One wheel design for all four corners of a tracked pool cleaner; the rear ones are driven. Datum: axle and inner face, outward positive.

- Bush: from −4.3 to 23.3 mm, tapering outward from 29.6 to 29.0 mm across, with three keys 1.4 high that taper from 3.6 to 3.0 wide.
- Pinions: module 1.5, 18 teeth, 20°, centred 54 mm from the axle, teeth from −0.8 to 7.2 mm. One drives, another takes power off.
- Toothed belt: 6.0 mm pitch, band from 76.1 to 78.6 mm radius, teeth 2.5 mm high, 3.7 mm wide at the root and 1.6 at the tip. A guide flange inside it runs from 29.05 to 31.45 mm; the wheel must end short of that.
- Snap-on cover: four hooks, 9 mm wide at 52 mm radius, gripping 3 mm of material; its feet stand at 22.5 mm and centre on 63 mm radius.
- A screwdriver must pass at 53.5 mm radius.
- Load: 2 N m, 5 N m peak; 38 N radially.
- Sandy pool water, no grease. 80,000 a year.

Gear teeth that run in sandy water without grease call for acetal, and a single injection moulding can hold both sets of teeth. The pinion's centre distance sets a ring of 90 teeth, 8 mm wide and open at the inner face. At 5 N m its teeth carry 5 / 0.0675 = 74 N.

Outside are 81 belt teeth, the number that a 6.0 mm pitch gives at the middle of the belt's band. Their roots lie at 73.5 mm and the ring gear's at 69.6 mm, so the rim between is 3.9 mm; the gear's roots go 1.4 modules deep to keep it thin enough to mould.

The 3 mm web lies at 19.5 to 22.5 mm, where the cover's hooks grip it, and steps inward at 63 mm radius to centre the cover. Eight ribs join it to the hub. Four 10 mm holes pass the screwdriver and eight more drain the wheel. The sprue sits on a stub on the web, away from the belt.

The model, in CadQuery:

```python
"""Wheel."""

import math
import cadquery as cq

UP = (0, 0, 1)
DOWN = (0, 0, -1)
SIDES = (-1, 1)  # left, right
DRAFT = 0.6
WHEEL_Y, WHEEL_W, WHEEL_TEETH, WHEEL_TIP_R, WHEEL_ROOT_R, WHEEL_TOOTH = 157.5, 28.5, 81, 76.2, 73.5, (3.5, 1.6)
RIM_R, STEP_R, WEB_Z, WEB_T = 70.5, 60, 19.5, 3
BUSH_D = 29
HUB_D = 35
BUSH_FLANGE = (36, 3)
BUSH_Y, HUB_END, BUSH_KEYS, BUSH_KEY = 150.2, 180.8, 3, (3, 1.4)
GATE_R, GATE_D = 24, 4  # a stub on the web, under the cover, from which the sprue is cut
ACCESS_R, ACCESS_D = 53.5, 10  # holes in the wheels, through which a driver reaches the shell's screws
HOOKS = 4
HOOK_R = 52
HOOK_W = 9
HOOK_T = 2
MODULE = 1.5
PRESSURE = 20
BACKLASH = 0.3
RING_TEETH = 90
GEAR_W = 8


def sin(degrees):
    return math.sin(math.radians(degrees))


def cos(degrees):
    return math.cos(math.radians(degrees))


def tan(degrees):
    return math.tan(math.radians(degrees))


def polar(r, degrees, x=0, y=0):
    return x + r * cos(degrees), y + r * sin(degrees)


def boss(place, d, height, way=UP, draft=DRAFT):
    """A round boss, d across at its place and narrowing along way."""
    return cq.Solid.makeCone(d / 2, d / 2 - height * tan(draft), height, place, way)


def turned(points):
    """Revolves (radius, z) or (radius, z, corner radius) about the z axis."""
    sketch = cq.Sketch().polygon([p[:2] for p in points + points[:1]])
    for p in points:
        if len(p) > 2:
            sketch = sketch.reset().vertices(cq.selectors.NearestToPointSelector((p[0], p[1], 0))).fillet(p[2])
    return cq.Workplane("XZ").placeSketch(sketch.reset()).revolve(360, (0, 0, 0), (0, 1, 0))


def rib(points, thickness):
    """A rib on an outline of (x, z). It is thickness at its first point and thins from there along z, by the draft."""
    faces = [[(x, s * (thickness / 2 - abs(z - points[0][1]) * tan(DRAFT)), z) for x, z in points] for s in SIDES]
    return cq.Solid.makeLoft([cq.Wire.makePolygon(face, close=True) for face in faces], True)


def gear(teeth, low, high, thinner):
    """Involute teeth between two radii, the first on +x."""
    pitch_r = MODULE * teeth / 2
    base_r = pitch_r * cos(PRESSURE)

    def half(r):
        roll = math.acos(min(base_r / r, 1))
        return math.degrees((math.pi * MODULE / 2 - thinner) / (2 * pitch_r) + tan(PRESSURE) - math.radians(PRESSURE) - math.tan(roll) + roll)

    middle = (low + high) / 2
    profile = cq.Workplane("XY").moveTo(*polar(low, -half(low)))
    for k in range(teeth):
        a = 360 * k / teeth
        profile = (
            profile.threePointArc(polar(middle, a - half(middle)), polar(high, a - half(high)))
            .lineTo(*polar(high, a + half(high)))
            .threePointArc(polar(middle, a + half(middle)), polar(low, a + half(low)))
            .lineTo(*polar(low, a + 360 / teeth - half(low)))
        )
    return profile.close()


def keyed(z, d, play=0):
    """The wheel bush's outside, with its keys."""
    r, tip, w = d / 2 + play, d / 2 + BUSH_KEY[1] + play, BUSH_KEY[0] / 2 + play
    root, corner = math.degrees(math.asin(w / r)), math.degrees(math.atan2(w, tip))
    pitch = 360 / BUSH_KEYS
    profile = cq.Workplane("XY", origin=(0, 0, z)).moveTo(*polar(r, -root))
    for k in range(BUSH_KEYS):
        a = k * pitch
        profile = (
            profile.lineTo(*polar(math.hypot(tip, w), a - corner))
            .lineTo(*polar(math.hypot(tip, w), a + corner))
            .lineTo(*polar(r, a + root))
            .threePointArc(polar(r, a + pitch / 2), polar(r, a + pitch - root))
        )
    return profile.close().val()


hub0, hub1, step = BUSH_Y + BUSH_FLANGE[1] - WHEEL_Y, HUB_END - WHEEL_Y, GEAR_W + WEB_T

rims = []
for z in (0, WHEEL_W):
    less = z * tan(DRAFT)
    root, tip = (math.degrees((w / 2 - less * 0.65) / WHEEL_TIP_R) for w in WHEEL_TOOTH)
    corners = ((WHEEL_ROOT_R, -root), (WHEEL_TIP_R, -tip), (WHEEL_TIP_R, tip), (WHEEL_ROOT_R, root))
    rims.append(cq.Wire.makePolygon([(*polar(r - less, a + 360 * k / WHEEL_TEETH), z) for k in range(WHEEL_TEETH) for r, a in corners], close=True))

wheel = (
    cq.Workplane(obj=cq.Solid.makeLoft(rims, True))
    .cut(turned([(HUB_D / 2, WHEEL_W + 1), (HUB_D / 2, WEB_Z + WEB_T), (STEP_R + WEB_T - 0.2, WEB_Z + WEB_T, 1), (STEP_R + WEB_T, step, 1), (RIM_R - 0.4, step, 1), (RIM_R, WHEEL_W + 1)]))
    .cut(turned([(0, WHEEL_W + 1), (0, hub1), (HUB_D / 2 + 1, hub1), (HUB_D / 2 + 1, WHEEL_W + 1)]))
    .cut(turned([(0, -1), (0, WEB_Z), (STEP_R - 0.2, WEB_Z, 1), (STEP_R, GEAR_W), (STEP_R + 1, GEAR_W), (STEP_R + 1, -1)]))
    .cut(gear(RING_TEETH, MODULE * (RING_TEETH / 2 - 0.8), MODULE * (RING_TEETH / 2 + 1.4), -BACKLASH / 2).extrude(GEAR_W, combine=False))
    .union(boss((0, 0, WEB_Z + 1), HUB_D + 0.6, WEB_Z + 1 - hub0, DOWN))
)

spoke = rib([(HUB_D / 2 - 1, WEB_Z + 1), (HUB_D / 2 - 1, 0), (HUB_D / 2 + 2, 0), (35, WEB_Z - 6), (STEP_R + 1, WEB_Z - 6), (STEP_R + 1, WEB_Z + 1)], 2.2)
for k in range(2 * HOOKS):
    wheel = wheel.union(cq.Workplane(obj=spoke).rotate((0, 0, 0), (0, 0, 1), 360 * (k + 0.5) / (2 * HOOKS)))

wheel = wheel.union(boss((*polar(GATE_R, 90 / HOOKS), WEB_Z + WEB_T), GATE_D, WHEEL_W - WEB_Z - WEB_T, draft=3))
wheel = wheel.cut(cq.Solid.makeLoft([keyed(hub0, BUSH_D, 0.35), keyed(hub1, BUSH_D, 0.35 - (hub1 - hub0) * tan(DRAFT))], True))

openings = (
    cq.Workplane("XY", origin=(0, 0, WEB_Z))
    .polarArray(HOOK_R - HOOK_T / 2 - 0.55, 0, 360, HOOKS)
    .rect(HOOK_T + 1.3, HOOK_W + 0.6)
    .polarArray(34, 0, 360, 2 * HOOKS)  # drains
    .circle(5)
    .polarArray(ACCESS_R, 180 / HOOKS, 360, HOOKS)
    .circle(ACCESS_D / 2)
    .extrude(WEB_T)
)

result = wheel.cut(openings)
```
